We need the pivot on which the hydraulic damper of a prosthetic knee rocks by a few degrees at every stride, 3 million times.

Measured from the middle of the leg, the frame's two cheeks reach from 21 to 26 mm on each side, with 8 mm bores. Between them the damper turns on two PTFE-lined bushes, 8 mm in bore, from 10.8 to 20.8 mm on each side. Covers leave room out to 30 mm.

The damper pushes square to the pivot, with 9 kN at most. Sweat and damp reach the place. The pivot must come out for service, to either side. One per leg, 400 a year.

Bending sets the hardness. Half the load, 4.5 kN, acts 7.7 mm from the middle of each cheek: 35 N m on a pin of 7.97 mm, or about 700 MPa. Soft stainless would bend. Grade 420 hardened to 55 HRC holds, resists sweat, and gives the bush lining a hard face to run on.

The pin is plain from cheek to cheek, with a groove for a standard 8 mm circlip just outside each one. With no head it can be pushed out to either side, once the clip on the other side is off. The grooves are 0.9 mm wide and 7.6 mm in diameter, and lie outside the loaded length, where they don't weaken it.

Beyond each groove 0.9 mm of pin remains to back the clip. The whole is 55.6 mm long and stays 2.2 mm inside the covers. Ends and grooves are turned on bright bar; after hardening the pin is ground centreless, 0.03 mm under its bores.

The model, in build123d:

```python
"""Lower pin."""

import math
from build123d import *

RUN = 0.03
PIN_D = 8
PIN_END = 0.9
CLIPS = {8: (7.6, 0.9, 3.2), 10: (9.6, 1.1, 3.3)}  # DIN 471, by its pin: the groove's diameter and width, and the lugs' height
FRAME_OUT = 26


def sin(a):
    return math.sin(math.radians(a))


def tan(a):
    return math.tan(math.radians(a))


def outline(*corners, straight=False):
    """A polygon; a corner's third number is its radius, or with straight its chamfer."""
    turns = []
    for before, corner, after in zip(corners[-1:] + corners[:-1], corners, corners[1:] + corners[:1]):
        here, size = Vector(*corner[:2]), corner[2] if len(corner) > 2 else 0
        a, b = (Vector(*before[:2]) - here).normalized(), (Vector(*after[:2]) - here).normalized()
        half = a.get_angle(b) / 2
        back = size if straight or not size else size / tan(half)
        turns.append((here + a * back, here + (a + b).normalized() * (size / sin(half) - size) if size and not straight else None, here + b * back))
    with BuildSketch() as sketch:
        with BuildLine():
            for (start, middle, end), following in zip(turns, turns[1:] + turns[:1]):
                if middle is not None:
                    ThreePointArc(start, middle, end)
                elif start != end:
                    Line(start, end)
                if (end - following[0]).length > 1e-6:
                    Line(end, following[0])
        make_face()
    return sketch.sketch


def half_section(*corners):
    """The half section of a turned piece: (radius, z), or (radius, z, chamfer)."""
    return Plane.XZ * outline(*corners, straight=True)


LOWER_SPAN = 2 * FRAME_OUT
d = PIN_D
span = LOWER_SPAN

r, g, a, wide = (d - RUN) / 2, CLIPS[d][0] / 2, span / 2, CLIPS[d][1]
half = [(r, a), (g, a), (g, a + wide), (r, a + wide), (r, a + wide + PIN_END, 0.3), (0, a + wide + PIN_END)]
with BuildPart() as pin:
    revolve(half_section(*[(c[0], -c[1], *c[2:]) for c in half[::-1]], *half), Axis.Z)

result = pin.part
```
